This is the body of a wooden toy biplane that pupils assemble; everything else stands on it or hangs from it. Measure x aft from the nose and y from the centre line, in mm.

- Two motor ribs stand across the nose on tabs 12.0 wide and 2.5 thick, centred at x = 5.25 and 17.75.
- Two gear brackets come up from below: tabs 12.0 long, 2.5 thick, at x = 45.5, y = ±11.5.
- Two tail cheeks, with the same tab size, at x = 102, y = ±4.2.
- Fin: tab 14.3 long, 2.5 thick, at x = 122.5, y = 0.
- A snap-in switch at x = 84 needs a hole 13.8 long and 8.8 wide.
- A finger presses the switch with 20 N. The axles below are at x = 42 and 104.5.
- The lower wing lies flat on top, from x = 32 to 63.
- It should show a tailplane.
- 1,000 a year in small lots, at toy prices, for dry rooms.

The neighbours plug in square to one plane or lie flat on it, so a single flat plate does the job. I laser-cut it from 2.5 mm MDF: small lots cannot pay for a mould, and the laser cuts outline, slots and switch hole in one run.

The slots are 0.2 mm larger than the tabs each way, which leaves room for glue and for scatter in the cut.

The switch load decides the width. Between the axles, 20 N gives 20 x 42 x 20.5 / 62.5 = 276 N mm. At x = 84 the plate is 34.4 mm wide, less 8.8 mm of hole, so the stress is 10 MPa against about 30 for MDF. Ahead of the tailplane, the body is widest, about 40 mm, under the lower wing.

The nose is 24 mm wide and leaves 5.9 mm beside the front rib's slot. The tailplane, 58 mm across, is part of the same plate and needs no joint.

CAD program (FreeCAD, mm):

```python
"""Fuselage."""

import math
import FreeCAD as App
import Part
from FreeCAD import Vector

T = 2.5                      # every plate; the slots follow it when a batch measures otherwise
PLAY = 0.2                   # glue gap of tabs and spigots: twice the laser's scatter
SLOT_W = T + PLAY
SLOT_L = 12.2                # for ribs, brackets and cheeks
FIN_SLOT_L = 14.5
END_PLAY = 0.3               # at each side of a wheel, set by the axles' shoulders
WIDE_BRIDGE_W = 1.5
STUB = 0.2
RIB_X = (4, 16.5)            # front faces
SWITCH_X = 84
CHEEK_X = 102
FIN_X = 122.5
NOSE_W, NOSE_L = 12, 8.7
NECK_W = 9.5
SHOULDER = Vector(24.3, 16.2, 0)
BELLY_FRONT = Vector(38, 19.2, 0)
BELLY = Vector(54, 20.2, 0)
BELLY_REAR = Vector(71, 19, 0)
TAIL_ROOT = Vector(117.6, 12.6, 0)
TAIL_TIP_FRONT, TAIL_REAR, TAIL_W = 122.4, 135.4, 29
STERN_X, STERN_W = 137.8, 9
CORNER_R = 1
BRACKET_Y = 11.5
HOLDER_X = 50.5
PEG_W = 2
SWITCH_CUTOUT = (13.8, 8.8)          # KCD11 panel hole
TAIL_GAP = 2 * T + 3 * END_PLAY              # between the cheeks
CHEEK_Y = (TAIL_GAP + T) / 2
BRACKET_TAB_X = HOLDER_X + PEG_W / 2 - (SLOT_L - PLAY) / 2   # the bracket tab's rear end carries a peg that goes on up into the battery holder


def both_sides(x, y):
    return [(x, y), (x, -y)]


def block(x, y, length, width):
    """A box as thick as the plate, centred on x and y."""
    return Part.makeBox(length, width, T, Vector(x - length / 2, y - width / 2, 0))


# one half of the plate, up to the centre line
nose = Part.makePolygon([Vector(0, 0, 0), Vector(0, NOSE_W, 0),
                         Vector(NOSE_L, NOSE_W, 0), Vector(NOSE_L, NECK_W, 0)])
shoulder_arc = Part.Arc(Vector(NOSE_L, NECK_W, 0), SHOULDER, BELLY_FRONT).toShape()
belly_arc = Part.Arc(BELLY_FRONT, BELLY, BELLY_REAR).toShape()
tail = Part.makePolygon([BELLY_REAR, TAIL_ROOT, Vector(TAIL_TIP_FRONT, TAIL_W, 0),
                         Vector(TAIL_REAR, TAIL_W, 0), Vector(TAIL_REAR, STERN_W, 0),
                         Vector(STERN_X, STERN_W, 0), Vector(STERN_X, 0, 0), Vector(0, 0, 0)])
outline = Part.Wire(nose.Edges + [shoulder_arc, belly_arc] + tail.Edges)
half = Part.Face(outline).extrude(Vector(0, 0, T))
tips = [e for e in half.Edges
        if abs(e.BoundBox.ZLength - T) < 1e-3 and abs(e.CenterOfMass.y - TAIL_W) < 1e-3]
half = half.makeFillet(CORNER_R, tips)

# bridge stubs, along the rim
radial = BELLY - belly_arc.Curve.Center
rim_angle = math.degrees(math.atan2(radial.y, radial.x)) - 90
belly_stub = block(0, 0, WIDE_BRIDGE_W, 2 * STUB)
belly_stub = belly_stub.rotated(Vector(0, 0, 0), Vector(0, 0, 1), rim_angle).translated(BELLY)
half = half.fuse(belly_stub)
stern_stub = block(STERN_X, 0, 2 * STUB, WIDE_BRIDGE_W)

other_half = half.mirror(Vector(0, 0, 0), Vector(0, 1, 0))
plate = half.multiFuse([other_half, stern_stub]).removeSplitter()

slots = [block(x + T / 2, 0, SLOT_W, SLOT_L) for x in RIB_X]
slots += [block(x, y, SLOT_L, SLOT_W)
          for x, y in both_sides(BRACKET_TAB_X, BRACKET_Y) + both_sides(CHEEK_X, CHEEK_Y)]
slots.append(block(FIN_X, 0, FIN_SLOT_L, SLOT_W))
slots.append(block(SWITCH_X, 0, *SWITCH_CUTOUT))  # switch hole

result = plate.cut(slots).removeSplitter()
Part.show(result)
```
